- Carries the winding of a current transformer inside a 660 V breaker and insulates it from the iron.
- Winding: 2,500 turns of 0.236 mm enamelled wire, 6.5 mm deep, machine-wound, then coated with epoxy. It carries 0.1 A in normal service and reaches about 112 V on overload, by estimate.
- Datum: the centre of the iron yoke that passes through the bobbin. The yoke is straight, 20 x 8 mm in section and 44 mm long, and is pushed in after winding.
- Core limbs stand against the yoke at both ends, 28 mm apart, and the bobbin must fit between them.
- The surroundings are warm and enclosed, so the part must be flame-retardant.
- 18,000 a year, three per breaker.

The length comes from the core: 27.4 mm between limbs 28 mm apart. With flanges 1.2 mm thick at the root, 25 mm remain for the wire. Laid in rows, 2,500 turns need 2,500 x 0.236² = 139 mm², and 25 x 6.5 mm gives 162.5 mm².

The flanges stand 3.3 mm above the finished winding. This keeps the outer turns from slipping off and lengthens the surface path from the coil to the limbs.

The bore tapers from 21.0 x 9.0 to 20.4 x 8.4 mm, so it leaves its mould core easily and the 20 x 8 mm yoke still has 0.2 mm a side at the tight end. The tube wall is 1.1 to 1.4 mm thick.

I injection-mould it in flame-retardant PBT with 30% glass, which stays stiff under the pull of the wire. Two slides form the space for the winding, and the flanges thin slightly outward to release them. Where flanges meet tube, the corners have a 0.6 mm radius.

The part in CadQuery (millimetres):

```python
"""Bobbin."""

import math

import cadquery as cq

DRAFT = 0.6  # degrees, in the bore and on the flanges' inner faces
CORE_STACK = 20
CORE_LIMB = 8
CORE_WINDOW = 14
BOBBIN_T = 1.2
COIL_BUILD = 6.5
FLANGE_OVER = 3.5
BOBBIN_HALF = CORE_WINDOW - 0.3

BOBBIN_BORE = (CORE_STACK + 0.4, CORE_LIMB + 0.4)


def round_core(build, r):
    """An outline that lies build outside the bobbin's bore."""
    return (
        cq.Sketch()
        .rect(BOBBIN_BORE[0] + 2 * build, BOBBIN_BORE[1] + 2 * build)
        .vertices()
        .fillet(r)
    )


bobbin = (
    cq.Workplane("XY")
    .placeSketch(round_core(BOBBIN_T + COIL_BUILD + FLANGE_OVER, 4))
    .extrude(BOBBIN_HALF, both=True)
)

# room for the winding
room = BOBBIN_HALF - BOBBIN_T
room_end = room + CORE_STACK * math.tan(math.radians(DRAFT))
winding = (
    cq.Workplane("YZ")
    .polyline([
        (-CORE_STACK, -room_end),
        (0, -room),
        (CORE_STACK, -room_end),
        (CORE_STACK, room_end),
        (0, room),
        (-CORE_STACK, room_end),
    ])
    .close()
    .extrude(2 * CORE_STACK, both=True)
)
bobbin = bobbin.cut(winding)

tube = (
    cq.Workplane("XY")
    .placeSketch(round_core(BOBBIN_T + 0.2, 1.2))
    .extrude(BOBBIN_HALF, both=True)
)
bobbin = bobbin.union(tube)

# inside corners between the tube and the flanges
x = BOBBIN_BORE[0] / 2 + BOBBIN_T + 1
y = BOBBIN_BORE[1] / 2 + BOBBIN_T + 1
bobbin = (
    bobbin.edges("not |Z")
    .edges(cq.selectors.BoxSelector((-x, -y, -BOBBIN_HALF), (x, y, BOBBIN_HALF)))
    .fillet(BOBBIN_T / 2)
)

bore = (
    cq.Workplane("XY", origin=(0, 0, -BOBBIN_HALF))
    .placeSketch(round_core(0.3, 0.7))
    .extrude(2 * BOBBIN_HALF, taper=DRAFT)
)

result = bobbin.cut(bore)
```
